A hand-turned Tr16 x 2 screw moves the cross slide of a bench tool grinder, and this fixed nut takes its thrust: about 60 N in a cut, and up to 2,000 N if the handwheel is forced against a stop. Measured from the screw's axis, the nut stands on the floor of a 50 mm wide channel, 19 mm below, over two M6 threads 18 mm to either side. The slide passes over it; from 9 mm above the axis upward the passage is only 32 mm wide, with its roof at 15 mm. The screw's collar and a stop washer end the travel against the nut's two end faces, which must lie 20 mm before and behind the M6 threads. The screw is oiled by hand, in a dusty shop. 300 are needed a year.

Bronze CuSn12 runs well on a steel screw under hand oiling. The nut is milled from bar, and its thread is cut on the lathe.

The section is an inverted T. The foot is 49.96 wide and 12 high, so the channel's walls align it, and friction under the two M6 screws holds it against the thrust. The body is 24 wide and stops 13 above the axis, which leaves 4 mm at each side of the passage and 2 mm under its roof.

The thread is 34 long; the last 6 mm of the 40 are bored clear at 17. That gives 17 turns, and 2,000 N over π × 15 × 1 × 17 = 800 mm² is 2.5 MPa. At either stop this force closes inside the nut, between its thread and its end face. If the slide itself jams, the force goes to the floor instead: it acts 19 mm above it and tips the nut over its end edge, 20 mm from the screws: 2,000 × 19 / 20 = 1,900 N, shared by two M6.

CAD program (build123d, mm):

```python
"""Cross nut."""

from build123d import *

X = Vector(1, 0, 0)
Z = Vector(0, 0, 1)
CUT = Mode.SUBTRACT
FIT = 0.04  # the foot's play in the channel
CLEARANCE = {2.5: 2.9, 3: 3.4, 4: 4.5, 5: 5.5, 6: 6.6, 8: 9, 10: 11, 12: 13}
CHANNEL_W, CHANNEL_Z = 50, 92
CROSS_Z = 111
FEED_D = 16
NUT_THREAD_L, NUT_RELIEF_D = 34, 17  # the rest of the nut's length is bored clear
CROSS_NUT_X, CROSS_NUT_FOOT, CROSS_NUT_BODY, CROSS_NUT_SCREW = (-152, -112), (CHANNEL_W - FIT, 12), (24, 32), 18  # the channel's walls locate it


def mid(span):
    return (span[0] + span[1]) / 2


def length(span):
    return span[1] - span[0]


def about(size, centre=0):
    return centre - size / 2, centre + size / 2


def aim(at, way, across=None):
    """A place whose z points along way, and whose x along across."""
    return Plane(Vector(at), x_dir=across, z_dir=way).location


def block(x, y, z, mode=Mode.ADD):
    with Locations((mid(x), mid(y), mid(z))):
        Box(length(x), length(y), length(z), mode=mode)


def boss(d, places, way, height, mode=Mode.ADD):
    with Locations(*[aim(at, way) for at in places]):
        Cylinder(d / 2, height, align=(Align.CENTER, Align.CENTER, Align.MIN), mode=mode)


def drill(d, places, way, depth):
    boss(d, places, way, depth, CUT)


sole, half = CHANNEL_Z - CROSS_Z, length(CROSS_NUT_X) / 2
with BuildPart() as nut:
    block((-half, half), about(CROSS_NUT_FOOT[0]), (sole, sole + CROSS_NUT_FOOT[1]))
    block((-half, half), about(CROSS_NUT_BODY[0]), (sole, sole + CROSS_NUT_BODY[1]))
    drill(FEED_D, [(-half, 0, 0)], X, 2 * half)
    drill(NUT_RELIEF_D, [(NUT_THREAD_L - half, 0, 0)], X, half)
    drill(CLEARANCE[6], [(0, y, sole) for y in about(2 * CROSS_NUT_SCREW)], Z, CROSS_NUT_FOOT[1])

result = nut.part
```
